Housing for a 10 W computer on a robot section that gets lifted, so keep it light. Ten a year. Datum: axle line; y ahead, z up.

- Mount: a 2.5 mm plate with its top at z 19.25, and M3 threads under it; x ±18, y 56 and x ±20.75, y 97. From y 80, a motor 33.5 wide reaches z 22; from y 107, its moving yoke reaches z 29.
- Inside: computer 72 × 56 × 40, fins on top along x, on 2 mm of foam; a 25 mm fan blows along them from the left. A screwed deck lies on the computer and carries a board.
- Harness: arrives with plugs fitted. 15 mm grommets, one right and two ahead; one M12 gland ahead. A screwed lid closes the top.
- Shelter the joint motors behind, x -34 to 54, y -14 to 45. Behind the box, their plugs and leads need x 38 to 54, and an arm swings at x -36.5.

Tyres stand at x ±76, and on the right a harness mast swings past at x 67, with the tip of its screw at x 64.4. Stay below z 130 and y 115. Behind y 0, keep within 59 mm of the axle; above z 59, stay ahead of y 27. Damp, dusty air.

The box combines ports, posts, ducts and a hood, and only ten are made a year. Nylon powder printing gives that in one piece without tooling. It is printed open side up.

To save weight the walls are 2 mm. They thicken to 3 mm round ports and fan, and the floor is 3 mm. Outside it measures 126 × 80 mm, with its rear wall at y 28. Four feet raise the floor to z 30, above motor and yoke; the screws go in from inside.

Kerbs hold the computer lengthwise. Four posts, 0.5 mm from its sides, carry the deck at its top face and keep the fan's air from slipping past. Air leaves through floor slots at the far end and upper slots in the fan wall.

The harness ports are slots open to the rim, so leads drop in with plugs on. The rim slopes by 11°, with four inserts for the lid.

A 68 mm wide hood covers the left joint motor and 24 mm of the right one's 44. The other 20 mm, x 34 to 54, stay bare, because the plugs and leads swing there. That misses the shelter asked for: adhesive polyester film must go over plate and motor there, under the leads and down the motor's rear end. The hood's rear edge has an 18 mm radius and stays within 57.4 mm of the axle.

The part in CadQuery (millimetres):

```python
"""Equipment box. Holds a computer between kerbs and the deck's posts, which also keep the fan's air from passing beside it."""

import math

import cadquery as cq

LINK = 125  # axle to the axis of the motor ahead
CLEAR = {2: 2.2, 2.5: 2.9, 3: 3.4, 4: 4.3}
INSERT_D = 4
INSERT_HOLE = 7
SKIN, LAND = 2, 5  # what is lifted has thin walls, which keep their full thickness so far round each port and screw
SHEET = 2.5
SERVO_W = 33.5
SERVO_D = 44
SERVO_TAIL = 44.75
YOKE_JOINT = SERVO_TAIL  # that axis to the motor's rear end
YOKE_DEPTH = LINK - YOKE_JOINT  # axle to the motor's rear end
CHEEK_T = 8
CHEEK_X = (SERVO_W + CHEEK_T) / 2
CHEEK_EDGE_HOLES = (12, 28)  # behind the axis of the motor ahead
SPACER_X = 18
SPACER_Y = 56
LINK_BOLTS = [(s * x, y) for x, y in ((SPACER_X, SPACER_Y), (CHEEK_X, LINK - CHEEK_EDGE_HOLES[1])) for s in (-1, 1)]
PLATE_TOP = SERVO_W / 2 + SHEET
NOTCH_W = SERVO_W + 0.7
SKID_GRIP, SKID_SINK_D = 5, 6.5
HUB_HOLE = 3.2
BOX_W, BOX_L, BOX_Y, BOX_FLOOR, BOX_RIM, BOX_SLOPE, BOX_WALL, BOX_R = 126, 80, 68, 30, 114, 11, 3, 6
HOOD_W, HOOD_BACK, HOOD_LOW, HOOD_TOP, HOOD_R = 68, 34, 22, 54, 18
LID_BOLTS, LID_BOSS_X = [(x, y) for x in (-57, 57) for y in (-33.5, 33.5)], 52.5
BOX_BACK, BOX_FRONT, BOX_BED, BOX_TOP = BOX_Y - BOX_L / 2, BOX_Y + BOX_L / 2, BOX_FLOOR + BOX_WALL, BOX_RIM + BOX_L / 2
PAD_SQUEEZED = 2
FAN = (25, 10)
FAN_BORE = 23.5
FAN_HOLES = [(-10, -10), (10, 10)]
FAN_LAND = 56
VENT, VENT_PITCH, VENT_GROUPS, VENT_Z, DRAIN, DRAIN_X = (18, 2.5), 5, (-20, 20), 94, 40, 51
GROMMET_HOLE = 15
BOX_SIDE_PORT = (84, 98)
BOX_FRONT_PORTS = [(38, 102), (10, 102)]
BOX_GLAND = (-30, 104)
GLAND_HOLE = 12.3
COMPUTER = (72, 56, 40)
COMPUTER_X = -8
COMPUTER_Z, COMPUTER_FAN_Z = BOX_BED + PAD_SQUEEZED, 62
DECK_Z = COMPUTER_Z + COMPUTER[2]
DECK_EAR = 9
DECK_BOLTS = [(x, BOX_Y + y) for x in (-45, 8) for y in (-33, 33)]
KERB = (2.5, 6)
CORNER = 4


def block(x0, x1, y0, y1, z0, z1):
    """A box between those faces."""
    return cq.Workplane("XY", origin=(x0, y0, z0)).box(x1 - x0, y1 - y0, z1 - z0, centered=False)


def in_wall(point, way, width, wall, top):
    """An upright strip of a wall whose outer face looks that way, from the point up to top."""
    middle = cq.Vector(*point) - cq.Vector(*way) * (wall / 2)
    size = (wall, width) if way[0] else (width, wall)
    return cq.Workplane("XY", origin=middle.toTuple()).box(*size, top - middle.z, centered=(True, True, False))


def lay_in(point, way, d, wall, top):
    """A port that is open to the rim: a lead is laid into it with its plugs and its grommet or gland on."""
    hole = cq.Workplane(cq.Plane(origin=point, normal=way)).circle(d / 2).extrude(-wall)
    return hole.union(in_wall(point, way, d, wall, top))


def port_land(point, way, d, wall, top):
    """Brings a thin wall to its full thickness round such a port."""
    x, y, z = point
    return in_wall((x, y, z - d / 2 - LAND), way, d + 2 * LAND, wall, top)


slope = math.radians(BOX_SLOPE)
RIM_PLANE = cq.Plane(origin=(0, BOX_Y, BOX_RIM), xDir=(1, 0, 0), normal=(0, -math.sin(slope), math.cos(slope)))
BOX_PORTS = [((BOX_W / 2, *BOX_SIDE_PORT), (1, 0, 0)), *[((x, BOX_FRONT, z), (0, 1, 0)) for x, z in BOX_FRONT_PORTS]]
GLAND_PORT = ((BOX_GLAND[0], BOX_FRONT, BOX_GLAND[1]), (0, 1, 0))
BOX_SLOTS = [*[(*port, GROMMET_HOLE) for port in BOX_PORTS], (*GLAND_PORT, GLAND_HOLE)]


def box_shell(slots, fan_z, rim, skin):
    """Stands on four feet; its hood covers the joint motors up to x = 34. A fan blows in at the left end; the air leaves by the floor at the right end and by the upper slots."""
    half, back, front = BOX_W / 2, BOX_BACK, BOX_FRONT
    hood = (
        block(-HOOD_W / 2, HOOD_W / 2, -HOOD_BACK, back + 1, HOOD_LOW, HOOD_TOP)
        .edges("|X and >Z and <Y")
        .fillet(HOOD_R)
        .faces("<Z or >Y")
        .shell(-min(skin, SHEET))
    )
    outside = block(-half, half, back, front, BOX_FLOOR, BOX_TOP).edges("|Z").fillet(BOX_R)
    inside = (
        block(-half + skin, half - skin, back + skin, front - skin, BOX_BED, BOX_TOP)
        .edges("|Z")
        .fillet(BOX_R - skin)
    )
    part = hood.union(outside).cut(inside)
    part = part.union(in_wall((-half, BOX_Y, BOX_BED), (-1, 0, 0), FAN_LAND, BOX_WALL, fan_z + FAN[0] / 2 + LAND))
    for slot in slots:
        part = part.union(port_land(*slot, BOX_WALL, BOX_TOP))
    for s in (-1, 1):  # bosses of the lid screws
        x0, x1 = sorted((s * LID_BOSS_X, s * (half - 2)))
        part = part.union(block(x0, x1, back + 2, back + 11, rim.origin.z - 22, BOX_TOP))
        part = part.union(block(x0, x1, front - 11, front - 2, rim.origin.z - 7, BOX_TOP))
    part = part.cut(cq.Workplane(rim).rect(2 * BOX_W, 2 * BOX_W).extrude(BOX_L))
    part = part.cut(cq.Workplane(rim).pushPoints(LID_BOLTS).circle(INSERT_D / 2).extrude(-INSERT_HOLE))

    feet = (
        cq.Workplane("XY", origin=(0, 0, PLATE_TOP))
        .pushPoints(LINK_BOLTS)
        .circle(10 / 2)
        .extrude(BOX_FLOOR - PLATE_TOP)
    )
    part = part.union(feet)
    # the feet stay clear of the motor ahead
    part = part.cut(block(-NOTCH_W / 2, NOTCH_W / 2, YOKE_DEPTH, front, PLATE_TOP, SERVO_D / 2 + 0.5))
    part = (
        part.copyWorkplane(cq.Workplane("XY", origin=(0, 0, BOX_BED)))
        .pushPoints(LINK_BOLTS)
        .cboreHole(CLEAR[3], SKID_SINK_D, BOX_BED - PLATE_TOP - SKID_GRIP, BOX_BED - PLATE_TOP)
    )
    for slot in slots:
        part = part.cut(lay_in(*slot, BOX_WALL, BOX_TOP))

    fan_plane = cq.Workplane("YZ", origin=(-half, BOX_Y, fan_z))
    bars = fan_plane.rarray(VENT_PITCH, 1, 4, 1).rect(1.5, FAN[0]).extrude(BOX_WALL)
    grille = cq.Workplane("YZ", origin=(-half, BOX_Y, fan_z)).circle(FAN_BORE / 2).extrude(BOX_WALL).cut(bars)
    part = part.cut(grille)  # the fan's grille
    vents = (
        cq.Workplane("YZ", origin=(-half, BOX_Y, VENT_Z))
        .pushPoints([(y + i * VENT_PITCH, 0) for y in VENT_GROUPS for i in (-1, 0, 1)])
        .slot2D(*VENT, 90)
        .extrude(BOX_WALL)
    )
    fan_bolts = (
        cq.Workplane("YZ", origin=(-half, BOX_Y, fan_z))
        .pushPoints(FAN_HOLES)
        .circle(HUB_HOLE / 2)
        .extrude(BOX_WALL)
    )
    drain = (
        cq.Workplane("XY", origin=(DRAIN_X, BOX_Y, BOX_FLOOR))
        .rarray(VENT_PITCH, 1, 3, 1)
        .slot2D(DRAIN, VENT[1], 90)
        .extrude(BOX_WALL)
    )
    return part.cut(vents).cut(fan_bolts).cut(drain)


length, width, _ = COMPUTER
part = box_shell(BOX_SLOTS, COMPUTER_FAN_Z, RIM_PLANE, SKIN)
for x, y in DECK_BOLTS:
    y0, y1 = (y - DECK_EAR / 2, BOX_FRONT) if y > BOX_Y else (BOX_BACK, y + DECK_EAR / 2)
    part = part.union(block(x - DECK_EAR / 2, x + DECK_EAR / 2, y0, y1, BOX_BED, DECK_Z))
part = part.cut(
    cq.Workplane("XY", origin=(0, 0, DECK_Z)).pushPoints(DECK_BOLTS).circle(INSERT_D / 2).extrude(-INSERT_HOLE)
)
kerbs = (
    cq.Workplane("XY", origin=(COMPUTER_X, BOX_Y, BOX_BED))
    .rarray(length + 1 + KERB[0], 1, 2, 1)
    .rect(KERB[0], width - 4 * CORNER)
    .extrude(KERB[1])
)

result = part.union(kerbs)
```
